When an incubator's evaporator defrosts, water drips from it and from the baffle before it. The gutter catches that water and leads it to a drain. It is fixed across the stainless chamber with a fall of 1.5° to the left. Measure x from the left wall, y forward from the chamber's back wall, and z from the gutter's underside at the left.

- **Chamber:** side walls at x = 0 and 530, flat where the gutter meets them. The back wall is at y = 0.
- **Evaporator:** above the gutter, from y = 4 to 64.
- **Baffle:** its lower edge is at z = 26, y = 70 to 71. Drips from it must land inside, and the gutter must stay below this edge over its whole length.
- **Drain tube:** outside diameter 10 mm, at x = 45, y = 35.

Only water loads it. It is at 4 to 60 °C, always damp, and wiped with 70% ethanol. One per cabinet, 1000 a year.

Constant damp and a welded joint to a stainless chamber settle the material: 304, 0.8 mm thick. The form is a plain channel, laser cut with two bends and passivated.

It is 75 mm wide, from the back wall to 4 mm in front of the baffle, so drips from both the evaporator and the baffle's edge fall inside.

The lips are 10 mm high. Over 530 mm the fall lifts the right end by 530 × tan 1.5° = 14 mm, so the lip there reaches z = 24, 2 mm under the baffle. Lips of 15 mm would rise past its edge.

The ends are open and cut square, and the chamber's walls close them once a watertight weld fills the gaps. Tilting moves the top of each lip 0.26 mm to the left. A channel 529.9 mm long would take up 529.9 × cos 1.5° + 0.26 = 529.98 mm. That would spare only 0.02 mm, and a welded sheet chamber can well be 0.5 mm narrow, so it might not go in. The channel is therefore 529.2 mm long, from x = 0.6 to 529.8. It takes up 529.2 × cos 1.5° + 0.26 = 529.28 mm, which leaves 0.2 mm even in a chamber that is 0.5 mm narrow. In one of 530 mm the gaps at the ends are about 0.6 mm at most, and are welded shut with filler wire.

A 10.2 mm hole takes the drain tube. It lies 45 mm from the low end, so a puddle up to 1 mm deep stays beyond it and has to evaporate or be wiped out.

The part in FreeCAD (millimetres):

```python
"""Gutter, drawn level. X runs from the chamber's left wall, Y runs backward with the back wall at 460, and Z runs up from the underside."""

import FreeCAD as App
import Part
from FreeCAD import Vector

SS = 0.8
CH_W = 530
BAFFLE_Y = 390
BACK_Y = 460
GUTTER_Y = BAFFLE_Y - 5
GUTTER_LIP = 10
DRAIN = (-220, 425)
DRAIN_D = 10


def drill(shape, points, d, reach=6):
    for x, y in points:
        shape = shape.cut(Part.makeCylinder(d / 2, 2 * reach, Vector(x, y, -reach)))
    return shape


def rounded_block(start, end, front, back, bottom, top, radius):
    """Block along X with its two long bottom edges rounded."""
    block = Part.makeBox(end - start, back - front, top - bottom, Vector(start, front, bottom))
    edges = [
        e for e in block.Edges
        if abs(e.CenterOfMass.z - bottom) < 1e-6 and e.BoundBox.XLength > (end - start) / 2
    ]
    return block.makeFillet(radius, edges)


def folded(start, end, t):
    """Bent sheet: a channel open at the top and at both ends, from start to end along X."""
    outside = rounded_block(start, end, GUTTER_Y, BACK_Y, 0, GUTTER_LIP, 2 * t)
    inside = rounded_block(start - 1, end + 1, GUTTER_Y + t, BACK_Y - t, t, GUTTER_LIP + 1, t)
    return outside.cut(inside)


# Short enough to go in tilted, even if the chamber is 0.5 mm narrow; weld fills the end gaps
part = folded(0.6, CH_W - 0.2, SS)
part = drill(part, [(DRAIN[0] + CH_W / 2, DRAIN[1])], DRAIN_D + 0.2)

result = part
Part.show(result)
```
